A serving robot's drive wheel and the castor behind it hang on one rocking beam, so that both stay on the floor; 240 a year, one piece for left and right. Measured from its pivot (12 mm pin, two 14 mm bushes with 20 × 1 mm flanges), the wheel motor's axis lies 50 mm ahead and 37.5 mm up, with a 16 mm pilot, four M6 threads on a 36 mm circle, a 7 mm lead leaving its centre with the plug on, and a brake cable 17 mm higher; the castor's plate seats 16 mm up on M5 screws 65 and 77 mm behind, and 31.5 mm separates motor face and pivot stand. It must swing 3.8° both ways, stopped by a buffer 12 mm wide at its top, 90 mm ahead, 31 mm up, and by a chassis plate 19 to 51.5 mm behind, 16 mm up; bumps put 180 N on the castor, up to 96 mm behind and there 34 mm outboard of the beam's middle, or, with the castor swung outward, 81 mm behind and 49 mm outboard.

The beam needs true bores and a square motor face, so I mill it from 6061-T6, 30 mm thick. With a bush flange and 0.5 mm of play, that fills the 31.5 mm.

- It is symmetrical about its middle plane, so one piece serves both sides.
- Behind the pivot the underside is raised 6 mm over the chassis plate. At 51.5 mm that stops the wheel's rise at 6.7°.
- A toe level with the motor's axis sits 6.5 mm over the buffer and stops the droop at 3.9°.
- A 9 mm slot, open at the top, lets the lead be laid in with its plug on, and passes the brake cable.
- The beam is weakest just ahead of the heel, where it is 10.6 mm thick. There 180 N at 43 mm gives 7.7 N·m, about 14 MPa. At 34 mm outboard it also twists the beam with 6.1 N·m, about 7 MPa of shear. Together that is about 18 MPa. With the castor swung outward the twist grows to 8.8 N·m, about 10 MPa of shear, while the bending falls to 5.0 N·m, about 9 MPa. The worst lies between the two, at about 20 MPa, far below the alloy's yield of some 275 MPa.
- The M5 threads are cut in the heel, and the bores have 0.5 mm lead-ins for pressing in the bushes.

The part in FreeCAD (millimetres):

```python
"""Rocker. A beam from the wheel to the rear castor: both bear on any floor, and the wheel's grip grows with the payload. As the pivot stands over the floor, braking and driving in reverse add to that grip, and driving ahead takes from it; the lower the pivot, the less.
x runs ahead from the motor's axis, y up from the floor, and z along the axle, so the pivot lies at x = -50, y = 45; the same piece serves both sides."""

import math
import FreeCAD as App
import Part
from FreeCAD import Vector


def sin(degrees):
    return math.sin(math.radians(degrees))


def cos(degrees):
    return math.cos(math.radians(degrees))


WHEEL_D = 165
MOTOR_PCD = 36
MOTOR_PILOT = 16
PIVOT_X = -50
PIVOT_Z = 45
ROCKER_W, ROCKER_BOSS, ROCKER_EYE, ROCKER_SLOT, ROCKER_ROUND, LEAD_IN = 30, 26, 13, 9, 7.5, 0.5
HEEL_X, ROCKER_STEP, ROCKER_END, ROCKER_BACK, TOE_X = (-133, -109), 6, 10, (-20, 96), 50  # the heel stands on the castor's plate; thickness at both ends; where the back meets the boss
SHOE_SCREW_X = (-127, -115)
BUSH_OD = 14
CASTOR_H = 57
PLATE_T = 4
CLEAR = {3: 3.4, 4: 4.5, 5: 5.5, 6: 6.6}
AXLE_Z = WHEEL_D / 2
PLATE_TOP = CASTOR_H + PLATE_T


def grid(middle, x_pitch, y_pitch, x_count=2, y_count=2):
    return [(middle[0] + (i - (x_count - 1) / 2) * x_pitch, middle[1] + (j - (y_count - 1) / 2) * y_pitch) for i in range(x_count) for j in range(y_count)]


MOTOR_XY = grid((0, 0), MOTOR_PCD * cos(45), MOTOR_PCD * cos(45))


def edges_at(shape, points):
    """The edges along z whose middles lie at the points."""
    return [e for e in shape.Edges if any((e.CenterOfMass - p).Length < 0.01 for p in points)]


def rocker_body():
    """From the side, with y as the height over the floor."""
    (heel, step), under, axle, pivot = HEEL_X, PLATE_TOP + ROCKER_STEP, Vector(0, AXLE_Z, 0), Vector(PIVOT_X, PIVOT_Z, 0)
    slant = math.degrees(math.atan2(AXLE_Z - PIVOT_Z, -PIVOT_X) - math.asin((ROCKER_BOSS - ROCKER_EYE) / (axle - pivot).Length))
    flank = [centre + Vector(sin(slant), -cos(slant), 0) * radius for centre, radius in ((pivot, ROCKER_EYE), (axle, ROCKER_BOSS))]
    hollows = [Vector(step + ROCKER_STEP, under, 0), Vector(PIVOT_X - ROCKER_EYE, under, 0)]
    eye_side = Vector(PIVOT_X - ROCKER_EYE, PIVOT_Z, 0)
    heel_ends = [Vector(heel, PLATE_TOP, 0), Vector(heel, PLATE_TOP + ROCKER_END, 0)]

    # the toe, which meets the buffer
    toe_ends = [Vector(TOE_X, AXLE_Z, 0), Vector(TOE_X, AXLE_Z + ROCKER_END, 0)]
    toe_roots = [Vector(ROCKER_BOSS, AXLE_Z, 0), Vector(math.sqrt(ROCKER_BOSS**2 - ROCKER_END**2), AXLE_Z + ROCKER_END, 0)]

    # the back runs from the heel to the boss's rim
    back = Vector(ROCKER_BACK[0], ROCKER_BACK[1], 0)
    along = (heel_ends[1] - back).normalize()
    inside = back - axle
    reach = -inside.dot(along) + math.sqrt(inside.dot(along)**2 + ROCKER_BOSS**2 - inside.dot(inside))
    back_root = back + along * reach

    lower = [heel_ends[0], Vector(step, PLATE_TOP, 0), *hollows, eye_side]
    edges = [Part.LineSegment(a, b).toShape() for a, b in zip(lower, lower[1:])]
    edges += [
        Part.Arc(eye_side, pivot + Vector(0, -ROCKER_EYE, 0), flank[0]).toShape(),
        Part.LineSegment(flank[0], flank[1]).toShape(),
        Part.Arc(flank[1], axle + Vector(cos(30), -sin(30), 0) * ROCKER_BOSS, toe_roots[0]).toShape(),
        Part.LineSegment(toe_roots[0], toe_ends[0]).toShape(),
        Part.LineSegment(toe_ends[0], toe_ends[1]).toShape(),
        Part.LineSegment(toe_ends[1], toe_roots[1]).toShape(),
        Part.Arc(toe_roots[1], axle + Vector(0, ROCKER_BOSS, 0), back_root).toShape(),
        Part.LineSegment(back_root, heel_ends[1]).toShape(),
        Part.LineSegment(heel_ends[1], heel_ends[0]).toShape(),
    ]
    body = Part.Face(Part.Wire(edges)).extrude(Vector(0, 0, ROCKER_W))
    body = body.translated(Vector(0, 0, -ROCKER_W / 2))
    body = body.makeFillet(ROCKER_ROUND, edges_at(body, toe_roots + [back_root] + hollows))
    return body.makeFillet(2, edges_at(body, heel_ends + toe_ends))


def hole(x, y, radius):
    return Part.makeCylinder(radius, 2 * ROCKER_W, Vector(x, y, -ROCKER_W))


rocker = rocker_body()
rocker = rocker.cut(hole(0, AXLE_Z, MOTOR_PILOT / 2))
rocker = rocker.cut(hole(PIVOT_X, PIVOT_Z, BUSH_OD / 2))  # H7, for two bushes
rocker = rocker.makeChamfer(LEAD_IN, [e for e in rocker.Edges if isinstance(e.Curve, Part.Circle) and len(e.Vertexes) == 1])

for x, y in MOTOR_XY:
    rocker = rocker.cut(hole(x, AXLE_Z + y, CLEAR[6] / 2))
rocker = rocker.cut(Part.makeBox(ROCKER_SLOT, 2 * ROCKER_BOSS, 2 * ROCKER_W, Vector(-ROCKER_SLOT / 2, AXLE_Z, -ROCKER_W)))  # the motor's leads are laid in through it
for x in SHOE_SCREW_X:
    rocker = rocker.cut(Part.makeCylinder(2.5, 2 * PLATE_TOP, Vector(x, 0, 0), Vector(0, 1, 0)))  # M5

result = rocker
Part.show(result)
```
